- Purpose: close the round service opening on top of a hollow robot link. It comes off to reach the joint's bolts and cables.
- The link offers a flat milled seat, 318 mm outside, round a 270 mm opening.
- An O-ring of 3 mm cord lies in a groove in the seat, on a middle diameter of 281 mm and 2.3 mm deep.
- Eleven M6 threads, 10 mm deep, lie on a 298 mm circle. The first is 18° from the link's centreline, the rest equally spaced.
- Inside is purge air at up to 5 mbar, which must not leak out round the rim.
- Outside: paint mist, wiped with solvent. The next link sweeps past about 20 mm above the seat.
- 150 a year.

Air pressure hardly loads this cover: 500 Pa on a 281 mm circle lifts it with about 31 N. What it must do is press the O-ring evenly between screws that stand 298 × π / 11 ≈ 85 mm apart.

A flat plate does that. I take 5 mm aluminium 6061-T6, stiff enough to bridge the screws and light to lift off. It needs no forming, so a laser cuts outline and holes in one go, with no tool to pay for.

The diameter is 316 mm, 1 mm inside the seat's edge all round, so the rim doesn't overhang. Eleven 6.6 mm holes match the threads. The groove is in the link, which leaves the cover's underside plain and lets a scratched one be replaced cheaply.

The model, in FreeCAD:

```python
"""Axis 1 cover."""

import math
import FreeCAD as App
import Part
from FreeCAD import Vector

THREAD = {6: (1, 6.6, 11, 10, 6, 5)}
COVERS = {1: (316, 5, 298, 11, 18, 270)}


def sind(a):
    return math.sin(math.radians(a))


def cosd(a):
    return math.cos(math.radians(a))


def around(circle, count, first=0, at=(0, 0)):
    """Points on a bolt circle."""
    return [(at[0] + circle / 2 * cosd(first + 360 * k / count), at[1] + circle / 2 * sind(first + 360 * k / count)) for k in range(count)]


def cover_screws(axis):
    return around(*COVERS[axis][2:5])


def plate(outline, t, holes):
    """A laser-cut piece; holes are (diameter, points)."""
    flat = outline.extrude(Vector(0, 0, t))
    drills = [Part.makeCylinder(d / 2, t, Vector(x, y, 0)) for d, points in holes for x, y in points]
    return flat.cut(drills)


def circle(d):
    return Part.Face(Part.Wire(Part.makeCircle(d / 2)))


def round_cover(axis):
    return plate(circle(COVERS[axis][0]), COVERS[axis][1], [(THREAD[6][1], cover_screws(axis))])


def make_axis_1_cover():
    return round_cover(1)


result = make_axis_1_cover()
Part.show(result)
```
